Each of four cranks in a shelf-lifting robot pushes its corner of the load upward through one of these. That makes 6,000 a year.

It connects two parallel steel pins, 20 mm in diameter and ground, 95 mm apart. The lower pin sits on a crank of 30 mm throw that makes half a turn per lift; the upper pin moves straight up and down. On the lower pin there are 16 mm between a washer and a retaining clip, and that includes side play. The part swings up to 18° to one side of upright.

Load along the line that joins the two pins' centres:
- up to 4.5 kN in compression while lifting
- up to 6 kN in compression at rest on the pins, when the robot drives with a raised shelf
- up to 0.7 kN in tension, when a tall shelf pitches

There is no regular greasing. The air is dry and indoor.

Nearly all the load is compression over a short length, so a flat bar with two eyes does the job. It is laser cut from S355 plate and zinc plated, then both bores are finished on the mill. Plated after boring, 8 µm of zinc on the wall would close each bore by 16 µm, most of the 21 µm that H7 allows.

The thickness is 15 mm, which leaves 1 mm of side play in the 16 mm on the lower pin. Each eye is bored 23 H7 for a lined bush of 20 × 23 × 15, which needs no grease. Its pressure is 4500 / (20 × 15) = 15 MPa while moving and 20 MPa at rest, low for such a bush at this slow swing.

The eyes are 38 across, so 7.5 mm of steel surrounds each bush and holds its press fit. The shank is 22 wide: 6000 / (22 × 15) = 18 MPa. Radii of 15 mm blend shank into eyes. Both bores have 0.5 mm lead-ins on each face, so the bushes start straight.

CAD program (CadQuery, mm):

```python
"""Lift link."""

import cadquery as cq

BUSH_OD = 23
LINK_L = 95
LINK_T = 15
LEAD_IN = 0.5

profile = (
    cq.Workplane("XY")
    .pushPoints([(0, 0), (LINK_L, 0)])
    .circle(19)
    .extrude(LINK_T)
    .union(cq.Workplane("XY").box(LINK_L, 22, LINK_T, centered=(False, True, False)))
    .edges("|Z")
    .filter(lambda e: abs(e.Center().y) > 1)
    .fillet(15)
)

bores = (
    cq.Workplane("XY")
    .pushPoints([(0, 0), (LINK_L, 0)])
    .circle(BUSH_OD / 2)
    .extrude(LINK_T)
)

result = (
    profile.cut(bores)
    .edges("%CIRCLE")
    .edges(cq.selectors.RadiusNthSelector(0))
    .chamfer(LEAD_IN)
)
```
